The upper bar of a forklift carriage is 1,190 mm long, 101.6 mm high and only 22.2 mm thick, and it needs backing against forward bending. Two hooks, each pulling forward with 30 kN, hang over its top edge and slide sideways until one is centred 500 mm from the middle; their pads reach 22.2 mm down the bar's back face. The bar is held by two plates whose outer faces are 218 mm from the middle. Fixed and moving mast sections stand 41.4 mm behind the bar's back face. One is needed per truck, for indoor use.

At the holding plate the far hook bends the bar with 30 kN × 282 mm = 8.5 kN m. Alone, the 22.2 mm bar would see about 1,000 MPa and fail. A second bar welded along its back makes a section 57.2 mm deep, and the stress falls to about 205 MPa in S355.

The stiffener is flat bar, 34.9 × 69.9 mm. Its depth leaves 6.5 mm to the mast sections. It sits flush with the upper bar's lower edge, so 31.8 mm of that bar stays free at the top and the hook pads pass with 9.5 mm to spare. It is sawn to the same 1,190 mm and has no holes.

The model, in build123d:

```python
"""Bar stiffener, drawn in its place on the truck: x runs backward, y across from the middle, z up.

The origin is on the floor, 353.6 behind the upper bar's back face and 785 below its top edge.
BAR_BACK is the back face of the carriage's lower bar, which is 38.1 thick; both bars share BAR_FRONT.
"""

from build123d import *

PLATE_38 = 38.1
BAR_BACK, BAR_HALF, BAR_TOP = -337.7, 595, 785
BAR_FRONT = BAR_BACK - PLATE_38
UPPER_BAR_T = 22.225
UPPER_BAR_H = 101.6
STIFFENER_T = 34.925
STIFFENER_H = 69.85
UPPER_BAR_BACK, UPPER_BAR_LOW = BAR_FRONT + UPPER_BAR_T, BAR_TOP - UPPER_BAR_H
STIFFENER_BACK, STIFFENER_TOP = UPPER_BAR_BACK + STIFFENER_T, UPPER_BAR_LOW + STIFFENER_H


def block(x0, x1, y0, y1, z0, z1, mode=Mode.ADD):
    with Locations(((x0 + x1) / 2, (y0 + y1) / 2, (z0 + z1) / 2)):
        Box(abs(x1 - x0), abs(y1 - y0), abs(z1 - z0), mode=mode)


with BuildPart() as bar:
    block(UPPER_BAR_BACK, STIFFENER_BACK, -BAR_HALF, BAR_HALF, UPPER_BAR_LOW, STIFFENER_TOP)

result = bar.part
```
